Design the input pinion for the bend axis of a robot wrist. It takes torque from a splined hub and drives a wheel of module 2 with 60 teeth, at a ratio of 3, 80 mm off its axis.

Positions run along the pinion's axis, from the front face of the plate that carries it:
- hub: inner spline, module 1, 17 teeth, from −67 to −40; it slides a little
- shaft seal 20 × 32 × 7, from −18 to −11
- ball bearing 20 × 37 × 9, from −9 to 0
- the wheel's teeth: 5 to 23
- a second wheel, Ø124 on the first one's axis: 28 to 46; keep clear of it
- ball bearing 15 × 32 × 9, from 56 to 65

The plate already holds the seal when the pinion is pushed in from the front. The motor gives 11 N m, 30 at its peak, at up to 5,500 rpm. The gears run in oil. Quantity: 1,500 a year.

A ratio of 3 to a 60-tooth wheel means 20 teeth, so a pitch circle of 40 mm. At 30 N m the tooth force is 30 / 0.02 = 1,500 N. Over 18 mm of face, that bends the root by about 130 MPa.

Pinion, shaft and spline are one piece of tempered 42CrMo4, turned with ground seats. The teeth are finish-hobbed on those seats and then nitrided, which gives a hard flank with hardly any distortion, so no gear grinding follows.

The teeth are 20 mm wide, 1 mm more than the wheel at each end. Past them the shaft drops to Ø19 and clears the second wheel's rim by 8.5 mm.

The tail spline is Ø19 over its tips, so it passes the Ø20 bearing. In front of it, a neck of Ø14.4, 12 mm long, lets the hob run out. This is the thinnest section and sees 51 MPa of shear at the peak. A Ø25 shoulder rests against the bearing in the plate.

The seal needs care as the pinion goes in. Its free lip is only some 18 to 19 mm wide, so the bare tips of the spline can cut it, and a plain 0.6 mm chamfer on the edge of the Ø20 seat, which would start at Ø18.8, can fold it back. That edge therefore has a lead-in cone, 1.5 mm deep and 4 mm long, which starts at Ø17 and ends 4 mm short of the seal. For fitting, a thin smooth sleeve, Ø19.1 inside and Ø19.9 outside, covers the spline and the neck up to the cone, and is then drawn off at the back. Its closed nose, behind the spline, tapers to Ø17, since an open end would catch the lip.

CAD program (build123d, mm):

```python
"""Input pinion of the bend axis, along z. The front face of its plate lies at z = -408, and +z points to the front."""

import math
from typing import NamedTuple
from build123d import *

class Turned(NamedTuple):
    """A round piece along z: (diameter, z where it ends) steps from `start`, and grooves (diameter, from, to)."""

    start: float
    outside: list
    inside: list = []
    grooves: list = []
    edge: float = 0.5
    leads: tuple = ()  # (diameter, z) of the edges over which a seal is pushed
    reliefs: tuple = ()  # grooves in the bore, into which a slotting or threading tool runs out


def journal(bearing):
    """The seat of an inner ring, k5, with its mean interference. Both fits together take 0.012 of the bearing's C3 clearance, 0.02."""
    return bearing[0] + 0.01


def polar(r, angle, centre=(0, 0)):
    return (centre[0] + r * math.cos(math.radians(angle)), centre[1] + r * math.sin(math.radians(angle)))


O = (0, 0)
SEAL_LEAD = (1.5, 4)  # depth and length of the cone that leads a seal in
PLATE_FRONT = -408
CASE_WALL = -352
BEARING_SMALL = (15, 32, 9)
BEARING_PINION = (20, 37, 9)  # 6904
MOTOR_SPLINE = (1, 17)
SPLINE_LENGTH, SPLINE_PLAY, HOB_ROOM = 30, 0.04, 12
BACKLASH = 0.08  # off each gear
INPUT_GEARS = (2, 20, 60)  # module, teeth of pinion and wheel
GEARS_5 = (-403, -385)
PINION_TAIL = -476


def tip_d(module, teeth):
    return module * (teeth + 2)


def root_d(module, teeth):
    """A neck into which the hob runs out."""
    return module * (teeth - 2.6)


def wrist_pinion(teeth_at):
    return Turned(PINION_TAIL, [(tip_d(*MOTOR_SPLINE), PINION_TAIL + SPLINE_LENGTH), (root_d(*MOTOR_SPLINE), PINION_TAIL + SPLINE_LENGTH + HOB_ROOM), (journal(BEARING_PINION), PLATE_FRONT),
                                (25, teeth_at[0] - 1), (tip_d(*INPUT_GEARS[:2]), teeth_at[1] + 1), (19, CASE_WALL), (journal(BEARING_SMALL), CASE_WALL + BEARING_SMALL[2])], edge=0.6,
                  leads=[(journal(BEARING_PINION), PINION_TAIL + SPLINE_LENGTH + HOB_ROOM)])


PINION_5 = wrist_pinion(GEARS_5)
ACROSS = {"X": Plane.YZ, "Y": Plane.XZ, "Z": Plane.XY}
ALONG = {"X": Vector(1, 0, 0), "Y": Vector(0, 1, 0), "Z": Vector(0, 0, 1)}
CUT = Mode.SUBTRACT


def level_plane(axis, level):
    return Plane(ALONG[axis] * level, ACROSS[axis].x_dir, ACROSS[axis].z_dir)


def outline(points, radius=0):
    with BuildSketch() as sketch:
        clockwise = sum(a[0] * b[1] - a[1] * b[0] for a, b in zip(points, [*points[1:], points[0]])) < 0
        Polygon(*(points[::-1] if clockwise else points), align=None)
        if radius:
            fillet(sketch.vertices(), radius)
    return sketch.sketch


def discs(points, d):
    with BuildSketch() as sketch:
        with Locations(*points):
            Circle(d / 2)
    return sketch.sketch


def pad(axis, sketch, a, b, mode=Mode.ADD):
    """Extrudes a sketch from level a to level b."""
    return extrude(level_plane(axis, min(a, b)) * sketch, abs(b - a), ALONG[axis], mode=mode)


def bore(axis, points, d, a, b):
    pad(axis, discs(points, d), a, b, CUT)


def spun(axis, points, blend=0, mode=Mode.ADD):
    """Revolves (radius, level) points; `blend` rounds all corners but the first two and the last."""
    with BuildSketch() as sketch:
        add(outline(points))
        if blend:
            fillet([v for v in sketch.vertices() if any(math.dist((v.X, v.Y), p) < 1e-6 for p in points[2:-1])], blend)
    radial = ACROSS[axis].from_local_coords(polar(1, -100))
    return revolve(Plane(O, radial, radial.cross(ALONG[axis])) * sketch.sketch, Axis(O, ALONG[axis]), mode=mode)


def contour(start, steps, edge, way, leads=()):
    """(radius, z) along a row of steps, with a chamfer on each edge that stands out, but in a bore only at its ends; way is 1 outside and -1 in a bore."""
    points, z = [], start
    for k, (d, end) in enumerate(steps):
        for level, along, other in ((z, 1, k - 1), (end, -1, k + 1)):
            rise = way * (d - steps[other][0]) / 2 if 0 <= other < len(steps) else 99
            blind = way < 0 and 0 <= other < len(steps)
            if d and rise > 1.5 * edge and not blind:
                deep, long = SEAL_LEAD if (d, level) in leads else (edge, edge)
                points += [(d / 2 - way * deep, level), (d / 2, level + along * long)][::along]
            else:
                points.append((d / 2, level + along * (abs(rise) < 0.05) * (rise < 0)))  # a taper leads onto a press seat
        z = end
    return points


def turn(piece):
    """Revolves a turned piece into the part that is being built."""
    inside = piece.inside or [(0, piece.outside[-1][1])]
    spun("Z", contour(piece.start, piece.outside, piece.edge, 1, piece.leads) + contour(piece.start, inside, min(piece.edge, 1), -1, piece.leads)[::-1])
    for d, a, b in piece.grooves:
        pad("Z", discs([O], d + 12) - discs([O], d), a, b, CUT)
    for d, a, b in piece.reliefs:
        bore("Z", [O], d, a, b)


def flank(module, teeth, backlash):
    """(radius, half the gap's angle) up an involute flank of 20 degrees."""
    base, pressure = module * teeth / 2 * math.cos(math.radians(20)), math.radians(20)
    radii = [module * (teeth / 2 + k) for k in (-1.25, -0.6, -0.2, 0.3, 0.7, 1.15)]
    rolls = [math.acos(min(1, base / r)) for r in radii]
    return [(r, (math.pi / 2 + backlash / module) / teeth + math.tan(a) - a - math.tan(pressure) + pressure) for r, a in zip(radii, rolls)]


def tooth_gap(module, teeth, backlash=BACKLASH):
    """One gap of a spur gear, on +x."""
    side = [polar(r, math.degrees(a)) for r, a in flank(module, teeth, backlash)]
    other = [(u, -v) for u, v in side]
    with BuildSketch() as gap:
        with BuildLine():
            Spline(*side[1:])
            Spline(*other[1:])
            Polyline(side[1], side[0], other[0], other[1])
            Line(side[-1], other[-1])
        make_face()
    return gap.sketch


def cut_teeth(module, teeth, a, b, backlash=BACKLASH):
    gap = pad("Z", tooth_gap(module, teeth, backlash), a, b, Mode.PRIVATE)
    with PolarLocations(0, teeth, 180 / teeth):
        add(gap, mode=CUT)


piece = PINION_5

with BuildPart() as pinion:
    turn(piece)
    cut_teeth(*INPUT_GEARS[:2], piece.outside[3][1], piece.outside[4][1])
    cut_teeth(*MOTOR_SPLINE, piece.start, piece.outside[0][1], SPLINE_PLAY)

result = pinion.part
```
